This cover closes the front of a robot's gripper housing and holds the bearing on which the gripper rolls. The datum is the roll axis on the face of the 3 mm motor plate behind the cover: z forward, y up.

- Housing outline to match: x −42 to 32, y −34.5 to 30, corner radius 5.
- M3 threads in the housing, behind the plate: x −37 and 25, y −29.5 and 25.
- Roll bearing: 41 mm outside, from z 8.5 to 16.5, fitted from behind and held by retaining compound.
- Roll gear: 35.2 mm across, z 2 to 8.
- Pinion: 16 mm across, at x 15.4, y −18.4, z 2 to 8.
- Two 2.5 mm dowels at x ±27 set the motor plate to the bearing.
- The spindle's O-ring runs in a 34 mm bore, between z 17.6 and 19.6. Its flange turns from z 20.5 onward.
- Load: 4.5 kg held 136 mm ahead of the bearing, and 6 N m of roll torque.
- Rain; the cover is laid in sealant on the motor plate.
- 400 a year.

The gear mesh depends on where the bearing sits relative to the motor plate. Bearing seat and dowel holes are therefore cut from the same side, in one of the two set-ups that mill the cover from 6061-T6.

One 41 mm bore runs from the back to z 16.5. It clears the roll gear by 2.9 mm and ends in a shoulder for the bearing. The shoulder stops the bearing forward; backward, the retaining compound holds it. Beyond it a 34 mm bore forms the O-ring's land. A pocket of 18 mm beside the main bore clears the pinion.

The load tilts the bearing with 44 N × 0.136 m = 6 N m. A round boss 52 mm across gives the seat a wall of 5.5 mm and ends at z 20, half a millimetre short of the turning flange.

Round the boss the cover is only 11 mm thick. Its corners are cut 4 mm deep and open outward, so the screw heads lie below the face. The front edge has a 2 mm bevel.

The model, in CadQuery:

```python
"""Wrist cover."""

import math
import cadquery as cq


def polar(r, angle):
    return (r * math.cos(math.radians(angle)), r * math.sin(math.radians(angle)))


def moved(points, by):
    return [(u + by[0], v + by[1]) for u, v in points]


CLEAR = {2: 2.4, 2.5: 2.9, 3: 3.4, 4: 4.5, 5: 5.5, 6: 6.6}  # ISO 273 clearance holes
LEAD_IN = 0.8
LID_T = 2
WRIST_X = (-87, -15)
WRIST_Z = (-24.5, 40)
WRIST_R = 5
WRIST_SCREWS = [(x, z) for x in (-82, -20) for z in (-19.5, 35)]
ROLL_AT = (-45, 10)
ROLL_BEARING_OUTSIDE, ROLL_BEARING_WIDTH = 41, 8
GEAR_MODULE, ROLL_GEAR_TEETH, SMALL_PINION_TEETH, ROLL_PINION_ANGLE = 0.8, 42, 18, -50
WRIST_PLATE_Z, WRIST_COVER_Z, WRIST_BOSS_Z, WRIST_BOSS_D, ROLL_LAND = (31, 34), 45, 54, 52, 34
WRIST_BEVEL, WRIST_NOTCH = 2, 4
WRIST_DOWELS = ((-27, 0), (27, 0))  # set the motors' plate to the roll bearing
ROLL_BEARING_Z = 42.5
SMALL_DOWEL = (2.5, 8)
SMALL_DOWEL_TIGHT = SMALL_DOWEL[0] - 0.02  # reamed
CENTRE = [(0, 0)]


def discs(points, d, start, end):
    return cq.Workplane("XY", origin=(0, 0, start)).pushPoints(points).circle(d / 2).extrude(end - start)


ROLL_PINION_AT = polar(GEAR_MODULE * (ROLL_GEAR_TEETH + SMALL_PINION_TEETH) / 2, ROLL_PINION_ANGLE)


def wrist_outline(height):
    """The housing seen from the front, about the roll axis."""
    return (
        cq.Workplane("XY", origin=(WRIST_X[0] - ROLL_AT[0], WRIST_Z[0] - ROLL_AT[1], 0))
        .box(WRIST_X[1] + LID_T - WRIST_X[0], WRIST_Z[1] - WRIST_Z[0], height, centered=False)
        .edges("|Z")
        .fillet(WRIST_R)
    )


def wrist_screws():
    return moved(WRIST_SCREWS, (-ROLL_AT[0], -ROLL_AT[1]))


face, boss, seat = (z - WRIST_PLATE_Z[1] for z in (WRIST_COVER_Z, WRIST_BOSS_Z, ROLL_BEARING_Z + ROLL_BEARING_WIDTH))

cover = wrist_outline(face)
for x, y in wrist_screws():  # the heads lie in open corners
    notch = (
        cq.Workplane("XY", origin=(x + math.copysign(5.5, x), y + math.copysign(5.5, y), face - WRIST_NOTCH))
        .box(20, 20, WRIST_NOTCH, centered=(True, True, False))
        .edges("|Z")
        .fillet(5.5)
    )
    cover = cover.cut(notch)

cover = (
    cover.faces(">Z")
    .edges()
    .chamfer(WRIST_BEVEL)
    .union(discs(CENTRE, WRIST_BOSS_D, face, boss))
    .cut(discs(CENTRE, ROLL_BEARING_OUTSIDE, 0, seat))
    .cut(discs([ROLL_PINION_AT], 18, 0, 8.5))
    .cut(discs(WRIST_DOWELS, SMALL_DOWEL_TIGHT, 0, 6.5))
)
cover = (
    cover.copyWorkplane(cq.Workplane("XY", origin=(0, 0, boss)))
    .pushPoints(CENTRE)
    .cskHole(ROLL_LAND, ROLL_LAND + LEAD_IN, 90, depth=boss - seat)
)
cover = (
    cover.copyWorkplane(cq.Workplane("XY", origin=(0, 0, face)))
    .pushPoints(wrist_screws())
    .hole(CLEAR[3], face)
)

result = cover
```
